Two small ports in the 11 mm thick steel lid of a bench bioreactor stay unused and need closing from below, which makes 600 closures a year. Measured up from the lid's underside, each port is an 11.5 mm bore with a 0.5 mm chamfer at its mouth as far as 4.5 mm, then a keyhole 11.3 mm across with two flats 10.2 mm apart and 2.1 mm corner radii up to the top face, where an M10 x 1 nut, 4 mm high, is tightened to 3 N m with one spanner while nobody holds the part below. A 9 x 1.5 mm EPDM O-ring must seal in the bore against 0.5 bar gauge, and the closure meets culture, detergent, 70% ethanol and steam at 121 °C.

The nut loads this part far more than the culture does: 3 / (0.2 x 0.010) = 1,500 N, against 0.05 x 104 = 5 N of pressure. I turn it from 316L bar, mill two flats and electropolish it. It is solid, so its underside is a plain face with nothing to trap culture.

- **Flange:** 14 mm across, it bears outside the 12.5 mm chamfered mouth on 31 mm², at 48 MPa. The spigot above it is 4.2 mm long in a 4.5 mm bore, so the flange seats first.
- **Seal:** the groove starts 1.25 mm above the flange, which keeps the crevice below the O-ring short. Its 9.1 mm root squeezes the cord by 20%.
- **Flats:** 10.1 mm apart, they lie in the keyhole and stop the plug turning with its nut.
- **Thread:** it starts 1 mm below the lid's top face, so the nut can reach the lid. The 8.4 mm relief under it is the thinnest section and carries 1,500 / 55 = 27 MPa.

CAD program (build123d, mm):

```python
"""Blind plug.

Heights (_Z) run up from the lid's top face, so the lid's underside is at -PLATE_T."""

from build123d import *

UP = (Align.CENTER, Align.CENTER, Align.MIN)
EDGE = 0.5
UNDERCUT, RELIEF = 0.8, 2  # depth and width at the end of a thread
PLAY = 0.1  # of a spigot in its bore
SQUEEZE, GROOVE_W = 0.8, 1.4  # an O-ring's fitted height and its groove's width, in cords
PLATE_T = 11
SMALL_HOLE = 11.5
KEYHOLE_FLATS = 10.2
FLANGE_D = 14
FLANGE_T = 3
STEM_THREAD = (10, 1)
BLIND_TOP_Z = 6
STEM_RING = (9, 1.5)
STEM_RING_Z = -8.7
STEM_THREAD_Z = -1
STEM_KEY_D, STEM_KEY_Z, STEM_FLATS = 11, -6.8, KEYHOLE_FLATS - PLAY  # lies in the plate's keyhole
FLANGE_Z = -PLATE_T - FLANGE_T


def section(*points):
    """The half section through (radius, height) points."""
    with BuildSketch(Plane.XZ) as half:
        Polygon(*points, align=None)
    return half.sketch


def groove(bore, ring, z):
    """Points of an O-ring's groove in a spigot that enters this bore."""
    skin, root, half = (bore - PLAY) / 2, bore / 2 - SQUEEZE * ring[1], GROOVE_W * ring[1] / 2
    return [(skin, z - half), (root, z - half), (root, z + half), (skin, z + half)]


def flanged(flange_d, flange_t, hole, ring, ring_z, top):
    """Points of what enters the plate from below: a flange, and a spigot with an O-ring groove."""
    rim, skin, foot = flange_d / 2, (hole - PLAY) / 2, -PLATE_T - flange_t
    return [(rim - EDGE, foot), (rim, foot + EDGE), (rim, -PLATE_T), (skin, -PLATE_T), *groove(hole, ring, ring_z), (skin, top)]


def threaded(thread, relief_z, thread_z, top):
    """Points of a relief and the thread above it."""
    r = thread[0] / 2
    return [(r - UNDERCUT, relief_z), (r - UNDERCUT, thread_z), (r, thread_z), (r, top - UNDERCUT), (r - UNDERCUT, top)]


def flats(across, low, high):
    """What two flats take away."""
    with BuildPart() as waste:
        with Locations((-across, 0, low), (across, 0, low)):
            Box(across, 2 * across, high - low, align=UP)
    return waste.part


def make_insert(thread_top, *rest):
    """The stem of a small port's insert; rest are the points from the top of its thread back to its foot."""
    relief = STEM_THREAD_Z - RELIEF
    with BuildPart() as insert:
        revolve(section(*flanged(FLANGE_D, FLANGE_T, SMALL_HOLE, STEM_RING, STEM_RING_Z, STEM_KEY_Z), (STEM_KEY_D / 2, STEM_KEY_Z), (STEM_KEY_D / 2, relief),
                        *threaded(STEM_THREAD, relief, STEM_THREAD_Z, thread_top), *rest), Axis.Z)
        add(flats(STEM_FLATS, STEM_KEY_Z, relief), mode=Mode.SUBTRACT)
    return insert.part


result = make_insert(BLIND_TOP_Z, (0, BLIND_TOP_Z), (0, FLANGE_Z))
```
